The joint between a motor's rear shield and its encoder cover must keep out splashing water. The same seal must also shut the encoder's room off from the winding, where the phase leads pass. Coordinates are from the motor axis, y up.

The shield's face is flat round a 42 mm bearing hub, which has a 0.6 mm fillet at its foot. The cover's mouth is a 63 mm circle joined to a channel 20 wide that runs up to y = 35. Round this mouth the cover has a rebate 1.55 deep and 3.7 wide; outside it, metal closes on metal. Inside the mouth is a 62.6 mm centring ring, open at the top over a width of 36.

The leads come through in a silicone bush, 14 x 6 with R1.5 corners, centred at (1.5, 27.5), which stands 3.6 mm out of the shield's face. The shield's opening round it is 15.4 x 7.4. Expect about 95 °C. Quantity: 10,000 a year.

One flat piece can do both jobs, so I cut it from nitrile sheet on a steel-rule die. At 2 mm thick it is squeezed by 2 - 1.55 = 0.45 mm, or 22 %, when the metal faces meet. The strip follows the mouth and is 2.5 mm wide, which leaves 1.2 mm of the rebate for the rubber to spread into.

A web 25 mm wide spans the channel from y = 22.3 upward. It overlaps the lower edge of the shield's opening by 1.5 mm and covers the gap round the bush. Its hole is 13.6 x 5.6 mm, 0.2 mm tight on every side, so it hugs the bush without any clamping there.

The part in OpenSCAD (millimetres):

```openscad
// Cover gasket.

$fn = 192;

FRAME = 80;
LEADS = [1.5, 27.5];
BUSH_W = 14;
BUSH_T = 6;
BUSH_R = 1.5;
COVER_D = 68;
COVER_WALL = 2.5;
PEDESTAL_T = 5;
CHANNEL_W = 20;
GASKET_T = 2;
GASKET_W = 2.5;
GASKET_WEB_Y = 22.3;  // its web hugs the lead bush, and so shuts the encoder off from the winding
GASKET_GRIP = 0.2;

module rounded_rect(w, h, r) {
    offset(r = r)
        square([w - 2 * r, h - 2 * r], center = true);
}

// The channel for the leads, from y up to its end, grown at the sides and the end.
module channel(y, grow) {
    h = FRAME / 2 - PEDESTAL_T + grow - y;
    translate([0, y + h / 2])
        rounded_rect(CHANNEL_W + 2 * grow, h, 1 + grow);
}

// The mouth of the cover, a circle with the channel for the leads, grown all round.
module cover_room(grow) {
    circle(r = COVER_D / 2 - COVER_WALL + grow);
    channel(0, grow);
}

module gasket_outline() {
    difference() {
        union() {
            difference() {
                cover_room(GASKET_W);
                cover_room(0);
            }
            channel(GASKET_WEB_Y, GASKET_W);
        }
        translate(LEADS)
            rounded_rect(BUSH_W - 2 * GASKET_GRIP, BUSH_T - 2 * GASKET_GRIP, BUSH_R - GASKET_GRIP);
    }
}

linear_extrude(height = GASKET_T)
    gasket_outline();
```
